On top of a pool cleaner's tube, this piece carries the hinge of a float with two arms. All positions are from the hinge axis. The body offers a lug with two eyes, 16 mm wide and 9 mm across, with 5.25 mm holes, one on the axis and one 25 mm behind it; the tube's crowned face lies 5.9 mm below. A 5 × 45 mm grooved pin and an M5 × 70 mm axle are given. The arms run 27 mm either side of the middle, on journals of 10.5 mm, and each has a dog that reaches 6 mm inward at radii from 7.5 to 11 mm, with 2.5 mm bevelled off the outer corner of its tip. The dogs must be stopped when their faces point forward and 15 degrees down. A 30 N knock at 172 mm brings 5.2 N m there. Chlorinated water, strong sun; 30,000 a year.

Both holes of the lug are used: the axle passes through one and the pressed pin through the other. The 5.2 N m at the stop then becomes a pair of forces of about 210 N, 25 mm apart, and no screw is needed.

The bracket is a PP moulding with two cross tubes on a saddle. The PP must be a UV-stabilised grade, as plain PP turns brittle in strong sun. The hinge tube is 14 mm across and 53 mm long, which leaves each arm 0.5 mm. Its ends are bored out 3 mm deep to seat the journals. The pin's tube is 13 by 46 mm.

A slot 16.25 mm wide straddles the lug, and the underside follows the tube's crown, so the bracket also rests on the tube. Two stops reach out to 11 mm radius. With both dogs bearing, each takes 280 N on about 16 mm², or 17 MPa.

The saddle is cored to walls of about 2.5 mm. The mould parts through both tube axes, and two slides form the bores.

The model, in CadQuery:

```python
"""Float bracket. Two cross tubes on a saddle that straddles the body's lug. Drawn about the float's pivot."""

import math
import cadquery as cq

DRAFT, LEAST_DRAFT = 1, 0.6
PLAY = 0.25
LEAD_IN = 0.5
TUBE_START, TUBE_END = 84, 538
TUBE_HALF_DEPTH, DEPTH_TAPER = 28.5, 0.95
TUBE_HALF_WIDTH, WIDTH_TAPER = 22.5, 0.55
TUBE_CROWN, TUBE_BEVEL_Y, TUBE_BEVEL_Z, TUBE_ROUND = 1.6, 6, 11, 6
PIVOT_X, PIVOT_Z, PIN_X = 172, 40.5, 147
PIVOT_TUBE_D, PIVOT_TUBE_L, PIN_TUBE_D, PIN_TUBE_L, BRACKET_W, BRACKET_TOP = 14, 53, 13, 46, 30, 4
PIN_D = 5
AXLE_D = 5
BRACKET_WALL = 2.5
LUG_W = 16
LUG_R = 4.5
STOP_FACE = -15
STOP_ARC = 55
STOP_L = 6
STOP_R = 11
HUB_D = 10.5
HUB_PILOT = 3


def tan(angle):
    return math.tan(math.radians(angle))


def half_depth(x):
    return TUBE_HALF_DEPTH + (TUBE_END - x) * tan(DEPTH_TAPER)


def half_width(x):
    return TUBE_HALF_WIDTH + (TUBE_END - x) * tan(WIDTH_TAPER)


def both_sides(half):
    """An outline that is symmetric about its second axis, from one half of it."""
    return [*half, *[(-a, b) for a, b in reversed(half) if a]]


PIVOT_Y = PIVOT_TUBE_L / 2


def tube_section(x):
    """Flat sides, crowned faces and bevelled corners."""
    w, h = half_width(x), half_depth(x)
    a, b, c = w - TUBE_BEVEL_Y, h - TUBE_CROWN, h - TUBE_BEVEL_Z
    return (
        cq.Sketch()
        .arc((-a, b), (0, h), (a, b))
        .segment((a, b), (w, c))
        .segment((w, c), (w, -c))
        .segment((w, -c), (a, -b))
        .arc((a, -b), (0, -h), (-a, -b))
        .segment((-a, -b), (-w, -c))
        .segment((-w, -c), (-w, c))
        .segment((-w, c), (-a, b))
        .assemble()
        .vertices()
        .fillet(TUBE_ROUND)
    )


def sector(plane, inner, outer, start, end):
    def polar(r, angle):
        return r * math.cos(math.radians(angle)), r * math.sin(math.radians(angle))

    middle = (start + end) / 2
    return (
        plane.moveTo(*polar(inner, start))
        .threePointArc(polar(inner, middle), polar(inner, end))
        .lineTo(*polar(outer, end))
        .threePointArc(polar(outer, middle), polar(outer, start))
        .close()
    )


def tube():
    end = tube_section(TUBE_END).moved(cq.Location((0, 0, TUBE_END - TUBE_START)))
    return (
        cq.Workplane("YZ", origin=(TUBE_START, 0, 0))
        .placeSketch(tube_section(TUBE_START), end)
        .loft(ruled=True)
    )


def lug_slot():
    span, r = PIVOT_X - PIN_X, LUG_R + PLAY
    foot = r + 2 * LUG_R * tan(DRAFT)
    slot = (
        cq.Workplane("XZ")
        .moveTo(r, 0)
        .threePointArc((0, r), (-r, 0))
        .lineTo(-span + r, 0)
        .threePointArc((-span, r), (-span - r, 0))
        .lineTo(-span - foot, -2 * LUG_R)
        .lineTo(foot, -2 * LUG_R)
        .close()
        .extrude(LUG_W, both=True)
    )
    sides = (
        cq.Workplane("XY", origin=(0, 0, LUG_R + LEAD_IN))
        .rect(3 * span, LUG_W + PLAY)
        .extrude(-PIVOT_TUBE_D, taper=-LEAST_DRAFT)
    )
    return slot.intersect(sides)


span = PIVOT_X - PIN_X
pivot_tube = cq.Workplane("XZ").circle(PIVOT_TUBE_D / 2).extrude(PIVOT_Y, both=True)
pin_tube = (
    cq.Workplane("XZ", origin=(-span, 0, 0))
    .circle(PIN_TUBE_D / 2)
    .extrude(PIN_TUBE_L / 2, both=True)
    .edges("%CIRCLE")
    .fillet(1)
)
saddle_top = (
    cq.Workplane("XY", origin=(-span / 2, 0, 0))
    .rect(span, BRACKET_W)
    .extrude(BRACKET_TOP, taper=2 * DRAFT)
)
saddle = (
    cq.Workplane("XY", origin=(-span / 2, 0, 0))
    .rect(span, BRACKET_W)
    .extrude(-PIVOT_TUBE_D, taper=DRAFT)
)
bracket = pivot_tube.union(saddle_top).union(saddle).union(pin_tube)

# Stops for the arms' backward swing, ahead of the pivot between the arms
stop = sector(
    cq.Workplane("XZ", origin=(0, -PIVOT_Y, 0)),
    PIVOT_TUBE_D / 2 - 1, STOP_R, STOP_FACE, STOP_FACE + STOP_ARC,
).extrude(-STOP_L)
bracket = bracket.union(stop).union(stop.mirror("XZ"))

# The underside fits the tube's crown, and is cored out round the lug
bracket = bracket.cut(tube().translate((-PIVOT_X, 0, -PIVOT_Z)))
core = (
    cq.Workplane("XY", origin=(-span / 2, 0, BRACKET_TOP - BRACKET_WALL))
    .placeSketch(
        cq.Sketch()
        .rect(span - PIVOT_TUBE_D, BRACKET_W - 2 * BRACKET_WALL)
        .vertices()
        .fillet(1)
    )
    .extrude(-PIVOT_TUBE_D, taper=-DRAFT)
)
bracket = bracket.cut(core).cut(lug_slot())

# Bores for the pin, the axle and the arms' journals
r, hub = (AXLE_D + PLAY) / 2, (HUB_D + PLAY) / 2
axle_bore = (
    cq.Workplane("YX")
    .polyline(both_sides([
        (PIVOT_Y, 0),
        (PIVOT_Y, hub + 0.3),
        (PIVOT_Y - 0.3, hub),
        (PIVOT_Y - HUB_PILOT, hub),
        (PIVOT_Y - HUB_PILOT, r + LEAD_IN),
        (0, r),
    ]))
    .close()
    .revolve(360, (0, 0, 0), (1, 0, 0))
)
r, y = PIN_D / 2, PIN_TUBE_L / 2
pin_bore = (
    cq.Workplane("YX", origin=(-span, 0, 0))
    .polyline(both_sides([(y, 0), (y, r + LEAD_IN), (y - LEAD_IN, r)]))
    .close()
    .revolve(360, (0, 0, 0), (1, 0, 0))
)

result = bracket.cut(axle_bore).cut(pin_bore)
```
